On both sides of a robot's wrist, a round opening has to be closed against fluids, and the closure must also carry the outer bearing of a worm wheel. Distances run outward from the wrist's centre along the pitch axis. The cheek's face is at 50 mm; behind it lies a 70 mm bore down to 44 mm. The bearing, 25 × 37 × 7, stands between 37 and 44 mm, with a 0.5 mm shim beyond it that sets a light preload. The wheel's toothed rim ends at 35.5 mm. The worm's 640 N and its separating force load this bearing with about 280 N across the axis. The closure is removed only for overhaul, and is wiped with disinfectant. With two per arm, 600 are needed a year.

All surfaces are round and two must run true to each other, the rim in the cheek and the bearing's seat, so the cover is turned from 6061-T6.

It is pressed in. The rim is 70.09 mm for the 70 mm bore, which seals, centres the bearing and leaves no screws to clean round. An 83 mm flange, 2.5 mm thick, stops on the cheek's face and so fixes the bearing's depth.

A hub of 46 mm reaches in to 37 mm, 1.5 short of the wheel's rim. Its 36.99 mm seat has a wall of 4.5 mm. The seat's floor lies 0.5 mm beyond the bearing, for the shim, and is relieved inside 34 mm so that only the outer ring is touched.

A pressed cover needs a way out: two M4 threads on a 54 mm circle take a puller. They are blind in 8 mm of metal, so no grease gets through. Left open in the wiped face, 4 mm wide and 7 mm deep, they would hold dirt and fluid. So once the cover is in, each is filled from the bottom and struck off flush with silicone sealant, of the neutral-curing kind that doesn't attack aluminium. It is picked out again for the puller, and renewed after each overhaul.

The model, in CadQuery:

```python
"""Wrist cover."""

import cadquery as cq

PITCH = {4: 0.7}
CORE = {4: 3.3}
PRESS = 0.04
SEAT = 0.01
POINT = 0.3  # height of a 118 degree drill point, in diameters

CHEEK_Y = 50
CHEEK_SEAT = 37 - SEAT  # for the bearing's 37 mm outer ring
COVER_SHIM = 0.5
COVER_SEAT = 70
COVER_D = 83
COVER_THICK = 2.5
COVER_PINS = 54
COVER_BEARING_Y = (37, 44)


def disc(d, low, high):
    return cq.Workplane("XY", origin=(0, 0, low)).circle(d / 2).extrude(high - low)


def tapped(size, thread):
    """The cutter for a tapped hole, with its mouth at the origin."""
    d, depth = CORE[size], thread + 3 * PITCH[size]
    return (
        cq.Workplane("XZ")
        .polyline([(0, 0), (size / 2, 0), (size / 2, -thread), (d / 2, -thread), (d / 2, -depth), (0, -depth - POINT * d)])
        .close()
        .revolve(360, (0, 0, 0), (0, 1, 0))
    )


def make_wrist_cover():
    """the cover is pressed in, and its two holes are tapped for a puller"""
    (low, high), top, seat = COVER_BEARING_Y, CHEEK_Y + COVER_THICK, COVER_SEAT + 2 * PRESS + SEAT
    flange = disc(COVER_D, CHEEK_Y, top).edges(">Z").chamfer(0.6)
    spigot = disc(seat, high + 0.5, CHEEK_Y).edges("<Z").chamfer(0.5)
    collar = disc(46, low, high + 0.5).edges("<Z").chamfer(0.5)
    cover = (
        flange.union(spigot)
        .union(collar)
        .cut(disc(CHEEK_SEAT, low, high + COVER_SHIM))
        .cut(disc(34, low, high + 1.5))
    )
    cover = cover.faces("<Z").edges(cq.selectors.RadiusNthSelector(0)).chamfer(0.4)

    # For the puller; once the cover is pressed in, they are filled flush with silicone sealant.
    hole = tapped(4, 4)
    for y in (COVER_PINS / 2, -COVER_PINS / 2):
        cover = cover.cut(hole.translate((0, y, top)))
    return cover


result = make_wrist_cover()
```
